An upright servo motor on a linear actuator needs a housing against dust and knocks, closed on top by a flat lid. It stands on a mount 85.5 x 90 mm with four M3 threads on 77.5 x 82 mm, each 4 mm in from the edges. The motor is 60 mm square, its axis 34 mm from the mount's front edge and midway across, and its top is 108.5 mm above the mount; lead outlets reach 41 mm behind the axis. Under the motor the mount has a seat, 62 mm from front to back and 73 mm across, centred on the axis, which rises 10 mm inside the housing. Two 6 mm leads leave through one side, 35 mm behind the axis, in a slit rubber bushing with a round top centred 18 mm up. It is 12.5 mm wide as moulded, and the housing must press it to 12 mm to shut its slit on the leads. Cover and lid have 139 mm of height. The cover must lift off for motor changes, and 1,000 are made a year.

A tube the size of the mount, cut 110 long, clears the motor's top by 1.5 mm and lifts straight off. An extrusion in 6063-T6 gives it without a weld or a bend, and the die can form screw channels too.

The wall is 2 mm, which leaves 2 mm in front of the motor, 1 mm in front of its seat and 8.5 behind its lead outlets. Each corner has a 7.4 mm boss with a 3.9 mm channel, on the mount's threads; the front two clear the seat by 0.9 mm. Long M3 screws pass through lid and channels, so one set of four holds both lid and cover, and the tube needs no threads.

The only other cut is a notch for the bushing, 12 wide, rounded at the top and open at the foot. It is 0.5 narrower than the bushing and so presses the slit shut. The cover slides down over leads that are already in place, and comes off without unplugging them. The ends are faced and the tube is anodised.

The part in CadQuery (millimetres):

```python
"""Motor cover."""

import cadquery as cq

BODY_L = 678
BODY_W = 90
MOTOR_X = 724
RETURN_T = 12
TOWER_X, TOWER_L, TOWER_R = BODY_L + RETURN_T, 85.5, 3
TOWER_FRONT = TOWER_X - MOTOR_X  # from the motor's axis
TOWER_REAR = TOWER_FRONT + TOWER_L
COVER_H = 110
CORNER_IN = 4
COVER_WALL, CORNER_BOSS, CORNER_CHANNEL = 2, 7.4, 3.9
CORNERS = [(x, side * (BODY_W / 2 - CORNER_IN)) for x in (TOWER_FRONT + CORNER_IN, TOWER_REAR - CORNER_IN) for side in (-1, 1)]
LEAD_X = 35
LEAD_Z = (8, 18)
NOTCH_W = 12


def cover_tube(height):
    """A thin tube with a screw channel in each corner."""
    center = cq.Workplane("XY", origin=(TOWER_FRONT + TOWER_L / 2, 0, 0))
    outside = center.rect(TOWER_L, BODY_W).extrude(height).edges("|Z").fillet(TOWER_R)
    inside = center.rect(TOWER_L - 2 * COVER_WALL, BODY_W - 2 * COVER_WALL).extrude(height)
    corners = cq.Workplane("XY").pushPoints(CORNERS)
    bosses = corners.rect(CORNER_BOSS, CORNER_BOSS).extrude(height).edges("|Z").fillet(TOWER_R)
    channels = corners.circle(CORNER_CHANNEL / 2).extrude(height)
    return outside.cut(inside).union(bosses).cut(channels)


def arch(width, plane):
    """The outline of the lead bushing: square at the mount, round over the upper lead."""
    return (
        plane.moveTo(-width / 2, 0)
        .lineTo(-width / 2, LEAD_Z[1])
        .threePointArc((0, LEAD_Z[1] + width / 2), (width / 2, LEAD_Z[1]))
        .lineTo(width / 2, 0)
        .close()
    )


notch = arch(NOTCH_W, cq.Workplane("XZ", origin=(LEAD_X, BODY_W / 2, 0))).extrude(COVER_WALL)
cover = cover_tube(COVER_H).cut(notch)

result = cover
```
